- Joins a prosthetic socket to the knee below it and lets the dealer tilt the socket up to 7° any way, then lock it.
- Datum: crown of the knee's dome; x forward, z up.
- Below: a dome of 28 mm radius, with a square pyramid 17 mm across its top, its corners rounded to 21 mm across, 10.5 high, faces sloping 15°. Four M8 set screws press squarely on the faces at z 6.2, at 15 N m, about 13.6 kN each.
- Above: the socket's flat seat at z 24. Four M6 screws on a 26 mm circle, at 45° to the set screws, reach 9 mm down from it.
- Room: 45.4 mm diameter inside the socket's foot.
- At full knee bend a damper 40 mm in diameter passes behind, its axis through (−19, −35) and (−105, 36).
- Stride load 1.47 kN with 174 N m of bending; sweat; 300 a year.

Four set screws at 13.6 kN each try to burst this part, so the ring round the pyramid decides its size. I turn it from 7075-T6 bar at 45 mm, which leaves about 9 mm of wall beside the pocket, and anodise it.

The dome is drawn into a spherical seat of the same 28 mm radius, from the pocket's edge out to 35 mm in diameter. Above that, a round bore of the same width would leave the pyramid's corners no room to tilt, so the pocket is milled to a 26.4 mm square with 7 mm corners, up to z 13. The 11 mm of metal above it takes the M6 threads.

The lower edge has a 3 mm chamfer. With a square edge the bent damper would just touch it; the chamfer leaves about 2 mm with the socket set upright. Tilted back with the knee fully bent, it would touch the damper at about 4°, and at 7° they would overlap by about 1.7 mm. A bigger chamfer would cut into the set screws' holes and still not free the leg: the socket above touches the damper sooner, at about 2.5°, and at 7° its pin lock is in the way too. So on a leg set back by more than 2° the knee's stop must end the bend 6° sooner, which leaves about 1 mm here at the full 7° of tilt.

For that I ask the knee's designer for a pair of nylon wedges to go under the rubber flexion pads. They taper by 6°, with the thick end away from the knee's axis. The pads' middle lies 22.6 mm from that axis, so the wedges are 22.6 × tan 6° = 2.4 mm thick there. The dealer glues them in before the knee is first bent fully. At 7° the shin still folds as close to the socket as on an upright one, 114° + 7° = 121° against 120°; at smaller tilts the wedges cost up to 4° of that.

The model, in CadQuery:

```python
"""Socket receiver."""

import math
import cadquery as cq

DOME_R = 28
PYRAMID_TOP = 17
PYRAMID_H = 10.5
PYRAMID_SLOPE = 15
SET_SCREW = 8
SET_SCREW_Z = 6.2
POCKET_D, POCKET_Z, SEAT_D, LIP_D = 25, 13, 35, 39  # the lip is the hoop that takes the set screws' thrust
POCKET_W, POCKET_R = 26.4, 7  # milled square, in which the pyramid tilts 7 degrees every way
ANCHOR_PCD = 26
RECEIVER_D, SOCKET_RECEIVER_H, RECEIVER_EDGE = 45, 24, 0.8


def dome_z(r):
    return math.sqrt(DOME_R**2 - r * r) - DOME_R


def on_facet(z):
    """The plane on the pyramid's +x face at a height, its normal pointing out of the face."""
    slope = math.radians(PYRAMID_SLOPE)
    half = PYRAMID_TOP / 2 - (PYRAMID_H - z) * math.tan(slope)
    return cq.Plane(origin=(half, 0, z), xDir=(0, 1, 0), normal=(math.cos(slope), 0, -math.sin(slope)))


def receiver_skin(d):
    """From the lip up a chamfer, which clears the flexed damper, to the ring that carries the set screws."""
    lip = dome_z(SEAT_D / 2)
    return [(LIP_D / 2, lip), (d / 2, lip + (d - LIP_D) / 2)]


def pocket():
    return (
        cq.Workplane("XY", origin=(0, 0, POCKET_Z))
        .rect(POCKET_W, POCKET_W)
        .extrude(-2 * POCKET_Z)
        .edges("|Z")
        .fillet(POCKET_R)
    )


def set_screw_hole(d=SET_SCREW, start=1, length=20):
    return cq.Workplane(on_facet(SET_SCREW_Z)).workplane(offset=start).circle(d / 2).extrude(length)


SOCKET_RECEIVER_SKIN = [*receiver_skin(RECEIVER_D), (RECEIVER_D / 2, SOCKET_RECEIVER_H - RECEIVER_EDGE), (RECEIVER_D / 2 - RECEIVER_EDGE, SOCKET_RECEIVER_H)]

# from the pocket's wall the arc runs over the seat that the dome is drawn into
seat_mid = (POCKET_D + SEAT_D) / 4
receiver = (
    cq.Workplane("XZ")
    .polyline([*SOCKET_RECEIVER_SKIN, (0, SOCKET_RECEIVER_H), (0, POCKET_Z), (POCKET_D / 2, POCKET_Z), (POCKET_D / 2, dome_z(POCKET_D / 2))])
    .threePointArc((seat_mid, dome_z(seat_mid)), (SEAT_D / 2, dome_z(SEAT_D / 2)))
    .close()
    .revolve(360, (0, 0, 0), (0, 1, 0))
    .cut(pocket())
)

for k in range(4):
    receiver = receiver.cut(set_screw_hole().rotate((0, 0, 0), (0, 0, 1), 90 * k))

receiver = (
    receiver.copyWorkplane(cq.Workplane("XY", origin=(0, 0, SOCKET_RECEIVER_H)))
    .polarArray(ANCHOR_PCD / 2, 45, 360, 4)
    .hole(6, SOCKET_RECEIVER_H - POCKET_Z)
)

result = receiver
```
